Joins a 100 mm roller wheel to its gearmotor and covers the wheel's middle. Datum: wheel centre, z outward along the axle.
- Shaft: 8 mm, with a flat 3.5 mm from the axis, which starts at z -29.5 and runs to the shaft's end; it ends at z -13.5. The gearbox's 12 mm boss ends at z -32.5.
- An oiled felt ring, 11.8 mm across and 2 mm thick, must close the gap to that boss, squeezed to 1.8 mm.
- Wheel: 22 mm bore, faces at z ±15.5, three M4 bolts on a 24 mm radius.
- The wheel comes off with a hand key, put in from the rim. The body's wall is at z -36.5; the inner rollers reach to z -19 and leave gaps at every 40 degrees, counted from a bolt.
- Load: 49 N at z 9.5; 1.8 N m peak torque.
- 800 a year, in wet and oil.

Everything but the screw holes is round about one axis, so I turn cap, pilot and stem from one 6061 bar. That keeps the wheel true to the shaft without a joint.

The 58 x 5 mm cap lies on the wheel's outer face and takes the three bolts. A 21.8 mm pilot centres the 22 mm bore. The 16 mm stem leaves 4 mm of wall round the shaft for threads.

Two M4 screws, 7.5 mm apart, press on the flat. At 2 kN each and a friction of 0.15 they hold 2 x 2000 x 0.15 x 7.5 mm = 4.5 N m, against 1.8. They stand 40 degrees from a bolt, where a straight key passes between two rollers.

The bore is 18 mm deep and its floor seats on the shaft's end. That sets the stem 1 mm clear of the boss, and a recess 0.8 mm deep gives the felt its 1.8 mm. Anodising protects the outside.

The model, in build123d:

```python
"""Wheel hub."""

from build123d import *

CORNER_WALL = 169  # the body's centre to the wall that carries a motor
WALL = 4
WHEEL_OUT = 205.5
BOSS_L = 8
SHAFT_D = 8
SHAFT_L = 27
ROLLERS = 9
ROLLER_D = 19
PITCH = 360 / ROLLERS
ROW = ROLLER_D / 2  # wheel centre to the middle of a row
SPOKE_HALF = 6
BOLT_R = 24
WHEEL_FACE = ROW + SPOKE_HALF
CAP_D, CAP_T, CAP_EDGE = 58, 5, 1.2
PILOT_D, PILOT_END = 21.8, -12
STEM_D, STEM_END, HUB_LEAD = 16, -31.5, 0.5
MOTOR_FACE = CORNER_WALL - WALL - WHEEL_OUT  # from the wheel's centre
HUB_BORE_L = MOTOR_FACE + SHAFT_L - STEM_END  # the shaft's end seats on the floor of the bore
SHAFT_FELT_GAP = 1.8
SHAFT_FELT_SEAT = 12
FELT_SEAT_L = MOTOR_FACE + BOSS_L + SHAFT_FELT_GAP - STEM_END
SET_SCREWS, SET_SCREW_TURN = (-27, -19.5), PITCH  # both on the flat, between two bolts and in line with a spoke of the inner row, where a straight driver passes between two rollers
CLEAR = {2: 2.4, 2.5: 2.9, 3: 3.4, 4: 4.5}
BASE = (Align.CENTER, Align.CENTER, Align.MIN)


def outline(points):
    """A sketch through corners (x, y) or (x, y, fillet radius)."""
    with BuildSketch() as sketch:
        Polygon(*[p[:2] for p in points], align=None)
        for radius in sorted({p[2] for p in points if len(p) > 2}):
            fillet([sketch.vertices().sort_by_distance((p[0], p[1], 0))[0] for p in points if p[2:] == (radius,)], radius)
    return sketch.sketch


def turned(profile):
    """A half section (r, z) on the XZ plane, for a revolve about Z."""
    return Plane.XZ * outline(profile)


def facing(point, way, x=None):
    """A place at point whose z axis points that way."""
    return Location(Plane(point, x_dir=x, z_dir=way))


set_screws = lambda radius: [Rot(0, 0, SET_SCREW_TURN) * facing((radius, 0, z), (1, 0, 0)) for z in SET_SCREWS]


def hub_profile():
    top, lead = WHEEL_FACE + CAP_T, HUB_LEAD
    return [(0, STEM_END), (STEM_D / 2 - lead, STEM_END), (STEM_D / 2, STEM_END + lead), (STEM_D / 2, PILOT_END), (PILOT_D / 2 - 2 * lead, PILOT_END), (PILOT_D / 2, PILOT_END + 2 * lead),
            (PILOT_D / 2, WHEEL_FACE), (CAP_D / 2, WHEEL_FACE), (CAP_D / 2, top - CAP_EDGE), (CAP_D / 2 - CAP_EDGE, top), (0, top)]


with BuildPart() as hub:
    revolve(turned(hub_profile()), Axis.Z)
    with Locations(facing((0, 0, STEM_END), (0, 0, -1))):
        CounterBoreHole(SHAFT_D / 2, SHAFT_FELT_SEAT / 2, FELT_SEAT_L, HUB_BORE_L)
    with Locations((0, 0, STEM_END + FELT_SEAT_L)):
        Cone(SHAFT_D / 2 + HUB_LEAD, SHAFT_D / 2, HUB_LEAD, align=BASE, mode=Mode.SUBTRACT)
    with Locations(*set_screws(0)):
        Cylinder(2, STEM_D, align=BASE, mode=Mode.SUBTRACT)
    with Locations((0, 0, WHEEL_FACE)), PolarLocations(BOLT_R, 3):
        Cylinder(CLEAR[4] / 2, CAP_T, align=BASE, mode=Mode.SUBTRACT)

result = hub.part
```
